This piece carries a hand bread slicer's knife along its stand, under a 60 N push. Datum: the sliding board's lower left corner; x along travel, y up, z out of the handle side. The loaf rubs on z = −18.

- Stand's upper groove: 6.5 mm wide, 5 deep, floor at y = 242, loaf-side wall at z = −18.
- Oak rail, 600 × 18 mm, below y = 26. Its 4 × 40 screws rise from y = 6 at x = 14 and 44, z = −7.
- Blade, 1.5 mm, flush in the loaf face: (95,26) (485.7,195.9) (508,216) (508,229,R7) (410,229,R50) (30,100,R25) (30,26). Its 3 × 12 screws: (53,40) (75,80) (130,105) (195,122) (260,146) (325,171) (390,196) (445,217) (492,223).
- Handle and dial: 4 mm screws, 11 mm deep, at (44,55.2) (68,114.5) (99.1,191.5) (144.6,175.4) (200.3,202.6).
- Crank pin, 4.96 mm, from above at x = 571.3, z = −9; its 7 mm head bears at y = 231.
- Gauge board's top edge: y = 216.

Slices leave under the blade toward the handle side. 1,000 a year.

The panel has to hold a long blade flat and stay light, so I use edge-glued oak, 18 mm thick to match the rail, with the grain along the travel. It is routed on both faces, then drilled from the edges in a jig.

It is a triangle behind the blade that runs out into a top arm. The arm's underside is at y = 217, 1 mm clear of the gauge board. The tongue is 6 × 6 mm, flush with the loaf face: 0.5 mm of side play, and 3 mm of engagement when the board rests on its lower edge.

The blade's seat is 1.5 mm deep and 0.8 mm larger all round, because oak moves and steel doesn't. Below the blade's screws the wood is bevelled from the handle face down to a 0.3 mm lip on the blade, so a slice slides out without catching.

Pilot holes are 2.1 mm for the blade and 2.8 mm for the rest. The pin's hole is 4.9 mm, so it grips.

The model, in FreeCAD:

```python
"""Knife panel."""

import FreeCAD as App
import Part
from FreeCAD import Vector
from math import asin, cos, degrees, radians, sin, tan

LENGTH, HEIGHT = 600, 240
THICK = 18
TONGUE_H, TONGUE_T = 6, 6  # for 6.5 mm guide grooves in a stand
TONGUE_END_R = 3
RAIL_TOP, ARM_UNDER = 26, 217
RAIL_SCREW_X, RAIL_SCREW_Z, RAIL_SCREW_L = (14, 44), -7, 40  # they back the rail's glue joint
PANEL_FOOT = [(72, 16), (80, 53, 35), (118, 78, 100), (208, 100, 300), (496, ARM_UNDER, 100), (LENGTH + 10, ARM_UNDER)]
PANEL_CREST = [(49, 16), (60, 67, 57), (109, 98, 120), (201, 121, 280), (448, ARM_UNDER, 150), (LENGTH + 10, ARM_UNDER)]
PANEL_WASTE = [(LENGTH + 10, 0)]
PANEL_LIP = 0.3
BLADE_T = 1.5
EDGE_X = 95
EDGE_ANGLE = 23.5
EDGE_L = 426
HEEL_X = 30
BLADE_TIP = (508, 216)
BLADE_BACK = [(BLADE_TIP[0], 229, 7), (410, 229, 50), (HEEL_X, 100, 25)]
BLADE_SCREWS = [(53, 40), (75, 80), (130, 105), (195, 122), (260, 146), (325, 171), (390, 196), (445, 217), (492, 223)]  # under the bevel's crest
BLADE_SCREW_L = 12
BLADE_PILOT = 2.1
SEAT_GAP = 0.8
SHAFT_X = 541
SHAFT_Z, PIVOT_Z = 8.5, -9  # the cranks stand 30 degrees off the board at zero
THROW = 35
WEB_T = 5
END_PLAY = 0.5
PIN_L = 18
PIN_HEAD_D = 7
PIN_SEAT = 4.9
PIN_RECESS = 7.2
PIN_SHORT = 1.5
DRILL_POINT = 118
PLATE_T = 4
SCREW_L = 16
PILOT = 2.8
HANDLE_AT, HANDLE_ANGLE, HANDLE_SCREW_X = (68, 114.5), 68, (-102, -64, 0, 83)
HUB_AT = (190.5, 152)
FOOT_AT_R = 51.5
SPOKE_ANGLES = (79, 153)
SHOULDER_Y = HEIGHT - TONGUE_H
CRANK_Y = (RAIL_TOP + END_PLAY, ARM_UNDER - END_PLAY)
POINT_SLOPE = radians(90 - DRILL_POINT / 2)
PIN_SEATS = (CRANK_Y[0] + WEB_T - PIN_SHORT - PIN_L, CRANK_Y[1] - WEB_T + PIN_SHORT + PIN_L)  # where the heads bear, in rail and arm
PANEL_FOOT_Z = BLADE_T + PANEL_LIP - THICK
CRANK_ANGLE = degrees(asin((SHAFT_Z - PIVOT_Z) / THROW))
PIVOT_X = SHAFT_X + THROW * cos(radians(CRANK_ANGLE))


def polar(centre, radius, angle):
    """The point (x, y) at a radius and an angle in degrees from a centre."""
    return centre[0] + radius * cos(radians(angle)), centre[1] + radius * sin(radians(angle))


EDGE_LINE = [(EDGE_X, RAIL_TOP), polar((EDGE_X, RAIL_TOP), EDGE_L, EDGE_ANGLE), BLADE_TIP]
PANEL_PILOTS = [polar(HANDLE_AT, x, HANDLE_ANGLE) for x in HANDLE_SCREW_X[1:]] + [polar(HUB_AT, FOOT_AT_R, a) for a in SPOKE_ANGLES]
PILOT_DEPTH, BLADE_PILOT_DEPTH, RAIL_PILOT_DEPTH = SCREW_L - PLATE_T + 1, BLADE_SCREW_L + 1, RAIL_SCREW_L - RAIL_TOP + TONGUE_H + 2


def outline(corners, z=0):
    """A face through corners (x, y) or (x, y, radius), at a height z."""
    points = [Vector(c[0], c[1], z) for c in corners]
    bends = []
    for i, corner in enumerate(corners):
        at = points[i]
        if len(corner) > 2:
            radius = corner[2]
            back = (points[i - 1] - at).normalize()
            ahead = (points[(i + 1) % len(points)] - at).normalize()
            half = back.getAngle(ahead) / 2
            reach = radius / tan(half)
            middle = at + (back + ahead).normalize() * (radius / sin(half) - radius)
            bends.append([at + back * reach, middle, at + ahead * reach])
        else:
            bends.append([at])
    edges = []
    for bend, following in zip(bends, bends[1:] + bends[:1]):
        if len(bend) > 1:
            edges.append(Part.Arc(*bend).toShape())
        edges.append(Part.LineSegment(bend[-1], following[0]).toShape())
    return Part.Face(Part.Wire(edges))


def pin_hole():
    """A pivot pin's hole, up Z. Its head bears from Z = 0, on the cone that the recess drill leaves."""
    floor = [(d / 2, (PIN_HEAD_D - d) / 2 * tan(POINT_SLOPE)) for d in (PIN_RECESS, PIN_SEAT)]
    (recess_r, recess_z), (seat_r, seat_z) = floor
    recess = Part.makeCylinder(recess_r, recess_z + RAIL_TOP, Vector(0, 0, -RAIL_TOP))
    cone = Part.makeCone(recess_r, seat_r, seat_z - recess_z, Vector(0, 0, recess_z))
    shank = Part.makeCylinder(seat_r, RAIL_TOP - seat_z, Vector(0, 0, seat_z))
    return recess.multiFuse([cone, shank])


def throat(foot, crest, foot_z, waste):
    """What the throat takes from a board: the bevel, and the cut right through below it."""
    low = outline(foot + waste, foot_z)
    loft = Part.makeLoft([low.OuterWire, outline(crest + waste).OuterWire], True, True)
    # flat sides become true planes, so that the arm's underside is one face
    sides = [Part.Face(f.OuterWire) if f.Surface.isPlanar() else f for f in loft.Faces]
    bevel = Part.makeSolid(Part.makeShell(sides))
    below = low.extrude(Vector(0, 0, -THICK))
    return bevel.fuse(below).removeSplitter()


def blade_outline():
    return outline([*EDGE_LINE, *BLADE_BACK, (HEEL_X, RAIL_TOP)])


def seat_outline():
    return blade_outline().makeOffset2D(SEAT_GAP)


profile = [(RAIL_TOP, -THICK), (HEIGHT, -THICK), (HEIGHT, TONGUE_T - THICK), (SHOULDER_Y, TONGUE_T - THICK), (SHOULDER_Y, 0), (RAIL_TOP, 0)]
panel = Part.Face(Part.makePolygon([Vector(0, y, z) for y, z in profile + profile[:1]])).extrude(Vector(LENGTH, 0, 0))
tongue_ends = [e for e in panel.Edges if abs(e.CenterOfMass.y - HEIGHT) < 1e-6 and abs(e.Length - TONGUE_T) < 1e-6]
panel = panel.makeFillet(TONGUE_END_R, tongue_ends)
panel = panel.cut(throat(PANEL_FOOT, PANEL_CREST, PANEL_FOOT_Z, PANEL_WASTE))

# blade seat
seat = seat_outline().extrude(Vector(0, 0, BLADE_T))
panel = panel.cut(seat.translated(Vector(0, 0, -THICK)))

pilots = [Part.makeCylinder(PILOT / 2, PILOT_DEPTH, Vector(x, y, 0), Vector(0, 0, -1)) for x, y in PANEL_PILOTS]
blade_pilots = [Part.makeCylinder(BLADE_PILOT / 2, BLADE_PILOT_DEPTH, Vector(x, y, -THICK)) for x, y in BLADE_SCREWS]
rail_pilots = [
    Part.makeCylinder(PILOT / 2, RAIL_PILOT_DEPTH, Vector(x, RAIL_TOP, RAIL_SCREW_Z), Vector(0, 1, 0))
    for x in RAIL_SCREW_X
]
arm_pin = pin_hole()
arm_pin.Placement = App.Placement(Vector(PIVOT_X, PIN_SEATS[1], PIVOT_Z), App.Rotation(Vector(1, 0, 0), 90))

result = panel.cut(pilots + blade_pilots + rail_pilots + [arm_pin]).removeSplitter()
Part.show(result)
```
